Four contact sleeves of a 250 V connector are wired from behind, then trapped under a front insulator. This is the rear half of that trap. z = 0 is the sleeves' wire end; the earth is at 0°.

- Sleeves, on a 21.5 circle: bodies 13 long, three of 11 mm and the earth of 13. Each has a flat 1.2 deep and 3 high at its wire end, a quarter turn anticlockwise, seen from above, from its M5 terminal screw. The screws face outwards at z 6 and must stay reachable. Wires enter from below.
- Front insulator: tubes 11 mm (earth 12) end at z 13.2. Its flange spans z 17 to 19.5, with an opening of radius 18.5 and windows 7.4 wide at 135° and 315° above it.
- Shell: two ribs at z -2.2, 1.4 wide, from radius 17.4 outwards, at 0° and 180°, take a plug push of 120 N. The bore there has a radius of 21, but screw bosses at 45° and 225° come to 18.1 from the axis.
- Creepage 6.3 mm. No loose fasteners.
- 25,000 a year.

Sleeves must go in only one way and the wirer needs both hands, so the cap holds them upright and snaps on. I mould it in glass-filled, flame-retardant PA6, since it touches live metal.

The pockets are 11.2 mm and, for the earth, 13.2 mm at the floor, so the earth sleeve fits only its own place. A key in each pocket lies against the sleeve's flat and turns the terminal screw to its open slot. The pockets rise to z 17, past the ends of the front tubes, which lengthens the creepage path. A 2 mm floor has 7 mm countersunk holes that guide the wires in. The four holes look alike, and without marks a live wire could end up on the earth sleeve. So the floor's underside has the earth sign and, for the other poles, the figures 1 to 3, clockwise from the earth as seen from the front. They are 2.5 mm high and sunk 0.3 mm, each between its hole and the cap's centre. On a 125/250 V supply one of the three is the neutral, and the brief doesn't say which. The lead engineer must name it before the mould is cut; an N then replaces its figure.

Two hooks, 7 mm wide and 1.8 mm thick, start at the floor. They bend about 1.1 mm over nearly 20 mm, a strain of 0.8%, which this stiff plastic allows. The floor reaches radius 19 over the shell's ribs. At 120 N they press on it with about 27 MPa, briefly.

The part in build123d (millimetres):

```python
"""Carrier cap. The sleeves stand on z = 0. The earth is at -45° here: add 45° for the brief's angles. Only the wide pocket takes the earth sleeve and the front insulator's earth tube."""

from math import radians, tan
from build123d import *

DRAFT = 0.5
PLAY = 0.2
WALL = 2.5
EDGE = 0.4
UP = (Align.CENTER, Align.CENTER, Align.MIN)
CONTACT_R = 21.5 / 2
LINE_PIN = 5
EARTH_PIN = 7
FIXING_ANGLE = 45
CARRIER_D = 50
CAP_R = 19
CAP_FLAT = 17.4
CAP_FLOOR = 2
CAP_T = 1.4
CAP_CORE = 5.8
OVERLAP = 4
HOOK_R, HOOK_W, HOOK_T, HOOK_H, BARB, LATCH_PLAY = 17.9, 7, 1.8, 3.2, 1.2, 0.3
LINE_TUBE = 11
EARTH_TUBE = 12
LINE_BODY = 11
EARTH_BODY = 13
BODY_L = 13
KEY_DEPTH, KEY_H = 1.2, 3  # a flat on each sleeve lies against a key in its pocket
ENTRY_D = 7
TERMINAL_D = 5
TERMINAL_Z = 6
MARK_R, MARK_DEPTH = 4.2, 0.3
MARKS = [  # bars of each pole's mark as (x, y, width, height), in the order of the contacts
    [(0, 0.8, 0.4, 0.9), (0, 0.35, 2.4, 0.4), (0, -0.35, 1.6, 0.4), (0, -1.05, 0.8, 0.4)],  # earth sign
    [(0, 1.05, 1.6, 0.4), (0, 0, 1.6, 0.4), (0, -1.05, 1.6, 0.4), (0.6, 0, 0.4, 2.5)],  # 3
    [(0, 1.05, 1.6, 0.4), (0, 0, 1.6, 0.4), (0, -1.05, 1.6, 0.4), (0.6, 0.525, 0.4, 1.05), (-0.6, -0.525, 0.4, 1.05)],  # 2
    [(0, 0, 0.4, 2.5)],  # 1
]
SLOPE = tan(radians(DRAFT))


def outline(points):
    """A polygon that faces its sketch's normal, whichever way the points run."""
    area = sum(a[0] * b[1] - a[1] * b[0] for a, b in zip(points, [*points[1:], points[0]]))
    with BuildSketch() as shape:
        Polygon(*(points if area > 0 else points[::-1]), align=None)
    return shape.sketch


def contacts():
    """Place in the cap, pin, tube and body diameter of each contact, earth first."""
    places = PolarLocations(CONTACT_R, 4, -FIXING_ANGLE).local_locations
    return zip(places, [EARTH_PIN] + 3 * [LINE_PIN], [EARTH_TUBE] + 3 * [LINE_TUBE], [EARTH_BODY] + 3 * [LINE_BODY])


height = BODY_L + OVERLAP
catch = height + WALL + LATCH_PLAY
with BuildPart() as cap:
    with BuildSketch():
        Circle(CAP_R)
        Rectangle(2 * CAP_FLAT, 2 * HOOK_R, mode=Mode.INTERSECT)
    extrude(amount=-CAP_FLOOR)
    with BuildSketch():
        Circle(CONTACT_R)
        for place, *_, body in contacts():
            with Locations(place):
                Circle(body / 2 + PLAY + CAP_T)
    extrude(amount=height, taper=DRAFT)
    with BuildSketch(Plane.XY.offset(height)):
        RectangleRounded(CAP_CORE, CAP_CORE, 0.6, rotation=FIXING_ANGLE)
    extrude(amount=-height, taper=DRAFT, mode=Mode.SUBTRACT)
    for place, *_, body in contacts():
        with Locations(place):
            Cone((body + PLAY) / 2, (body + PLAY) / 2 + height * SLOPE, height, align=UP, mode=Mode.SUBTRACT)
        with BuildSketch(place):  # key
            Circle(body / 2 + EDGE)
            with Locations((0, body / 2 - KEY_DEPTH + PLAY)):
                Rectangle(body, body, align=(Align.CENTER, Align.MIN), mode=Mode.INTERSECT)
        extrude(amount=KEY_H - PLAY)
        with Locations(Pos(Z=-CAP_FLOOR) * place * Rot(X=180)):
            CounterSinkHole(ENTRY_D / 2, ENTRY_D / 2 + 1, CAP_FLOOR + 1, 90)
        with BuildSketch(place * Plane.YZ.location):  # slot for the terminal screw
            with Locations((0, TERMINAL_Z - TERMINAL_D / 2 - PLAY)):
                Trapezoid(TERMINAL_D + 4 * PLAY, height, 90 + 2 * DRAFT, align=(Align.CENTER, Align.MIN))
        extrude(amount=CONTACT_R, mode=Mode.SUBTRACT)
    for (place, *_), bars in zip(contacts(), MARKS):  # read from below, with their tops towards the holes
        with BuildSketch(Pos(Z=-CAP_FLOOR) * place * Pos(MARK_R - CONTACT_R) * Rot(X=180) * Rot(Z=-90)):
            for x, y, w, h in bars:
                with Locations((x, y)):
                    Rectangle(w, h)
        extrude(amount=-MARK_DEPTH, mode=Mode.SUBTRACT)
    with BuildPart() as hook:
        with BuildSketch(Plane.YZ):
            neck = HOOK_R + PLAY
            add(outline([(HOOK_R - HOOK_T, 0), (HOOK_R, 0), (neck, catch), (neck + BARB, catch), (neck + BARB, catch + 1),
                         (neck - PLAY, catch + HOOK_H), (HOOK_R - HOOK_T + 2 * PLAY, catch + HOOK_H)]))
        extrude(amount=HOOK_W, both=True)
        with BuildSketch():
            Rectangle(HOOK_W, CARRIER_D)
        extrude(amount=catch + HOOK_H, taper=DRAFT, mode=Mode.INTERSECT)
    mirror(hook.part, Plane.XZ)

result = cap.part
```
